- Drives the hollow pan shaft of a camera head and carries the magnet that marks its zero.
- Datum: the lower face of the shaft's lower bearing, measured downward, and the shaft's axis.
- Shaft: 20.01 mm, with a 3 mm key from 1.5 to 11.5 mm down; the key's top is at radius 11.2 mm.
- A 1 mm shim ring, 28 mm across, lies against the bearing. A circlip's upper face is 12 mm down.
- Pinion: module 1, 22 teeth, 33 mm from the axis, with teeth from 7 to 12 mm down. It must turn twice for each turn of the shaft.
- Magnet: 4 mm across, 2 mm thick. Its switch faces up at radius 17.5 mm, 14 mm down.
- Torque 1.9 N m, 3.8 N m at peak, at about 4 rpm, both ways without end.
- Closed housing, at times damp. 50 a year.

Ratio and centre distance leave one gear: 44 teeth of module 1, 46 mm over the tips. At peak the teeth carry 3.8 / 0.022 = 173 N. On a 5 mm face that is 173 / (5 × 0.40) = 87 MPa, which half-hard brass stands at this slow speed. Brass C360 cuts freely, needs no coating in damp air and does not disturb the magnet.

The gear also fills the space between shim and circlip. A hub 32 mm across brings its length to 11 mm, so it cannot shift along the shaft. It also gives the key its full 10 mm.

The bore is 20.03 mm for a sliding fit, with a broached 3 mm keyway to radius 11.4 mm. The magnet's pocket, 4.1 mm across and 2 mm deep, is drilled in the lower face at radius 17.5 mm, a quarter turn from the keyway. It leaves 1.2 mm to the roots of the teeth.

The part in FreeCAD (millimetres):

```python
"""Pan gear. z points up and is the height above the floor; the bearing's lower face, from which the brief measures down, is at z = 1129."""

import math
import FreeCAD as App
import Part
from FreeCAD import Vector

Z = Vector(0, 0, 1)


def polar(r, degrees):
    return r * math.cos(math.radians(degrees)), r * math.sin(math.radians(degrees))


B6204 = (20, 47, 14)
PAN_TEETH = (44, 22)
PAN_GEAR_Z = 1117
PAN_BEARINGS = (1129, 1140)
HOME_R = 17.5
MAGNET = (4, 2)


def turned(profile):
    """A body of revolution about z from (radius, z)."""
    points = [Vector(r, 0, z) for r, z in profile]
    return Part.Face(Part.makePolygon(points + points[:1])).revolve(Vector(0, 0, 0), Z, 360)


def keyway(width, reach, start, end):
    """A hub's keyway on the +x side."""
    return Part.makeBox(reach, width, end - start, Vector(0, -width / 2, start))


def involute(module, teeth, start, end, backlash=0.1):
    """A spur gear with a tooth on +x."""
    pitch_r, alpha = module * teeth / 2, math.radians(20)
    base, root, tip = pitch_r * math.cos(alpha), pitch_r - 1.25 * module, pitch_r + module

    def inv(a):
        return math.tan(a) - a

    def half(r):
        return math.degrees((math.pi * module / 2 - backlash) / (2 * pitch_r) + inv(alpha) - inv(math.acos(min(base / r, 1))))

    def spot(r, side, n):
        return Vector(*polar(r, 360 * n / teeth + side * half(r)), start)

    middle, edges = (root + tip) / 2, []
    for k in range(teeth):
        edges += [
            Part.Arc(spot(root, -1, k), spot(middle, -1, k), spot(tip, -1, k)).toShape(),
            Part.LineSegment(spot(tip, -1, k), spot(tip, 1, k)).toShape(),
            Part.Arc(spot(tip, 1, k), spot(middle, 1, k), spot(root, 1, k)).toShape(),
            Part.LineSegment(spot(root, 1, k), spot(root, -1, (k + 1) % teeth)).toShape(),
        ]
    return Part.Face(Part.Wire(edges)).extrude(Z * (end - start))


BEARING_D = B6204[0] + 0.01
PAN_KEYWAY = (3, 11.4)
PAN_GEAR_TOP = PAN_BEARINGS[0] - 1
module = 1
teeth = PAN_TEETH[0]
start = PAN_GEAR_Z
end = PAN_GEAR_Z + 5
chamfer = 0.3
tip_r = module * (teeth + 2) / 2
hub_r = 32 / 2
bore_r = (BEARING_D + 0.02) / 2

blank = turned([
    (bore_r + chamfer, start),
    (tip_r - chamfer, start),
    (tip_r, start + chamfer),
    (tip_r, end - chamfer),
    (tip_r - chamfer, end),
    (hub_r, end),
    (hub_r, PAN_GEAR_TOP - chamfer),
    (hub_r - chamfer, PAN_GEAR_TOP),
    (bore_r + chamfer, PAN_GEAR_TOP),
    (bore_r, PAN_GEAR_TOP - chamfer),
    (bore_r, start + chamfer),
])
# half a tooth round, so that the seam falls in a gap
blank.rotate(Vector(0, 0, 0), Z, 180 / teeth)

gaps = Part.makeCylinder(module * (teeth + 4) / 2, end - start, Vector(0, 0, start)).cut(involute(module, teeth, start - 1, end + 1))

# magnet pocket with its drill point
magnet_r = (MAGNET[0] + 0.1) / 2
pocket = Part.makeCylinder(magnet_r, MAGNET[1], Vector(0, HOME_R, PAN_GEAR_Z)).fuse(
    Part.makeCone(magnet_r, 0, 0.6 * magnet_r, Vector(0, HOME_R, PAN_GEAR_Z + MAGNET[1]))
)

result = blank.cut(gaps).cut(pocket).cut(keyway(*PAN_KEYWAY, PAN_GEAR_Z, PAN_GEAR_TOP)).removeSplitter()
Part.show(result)
```
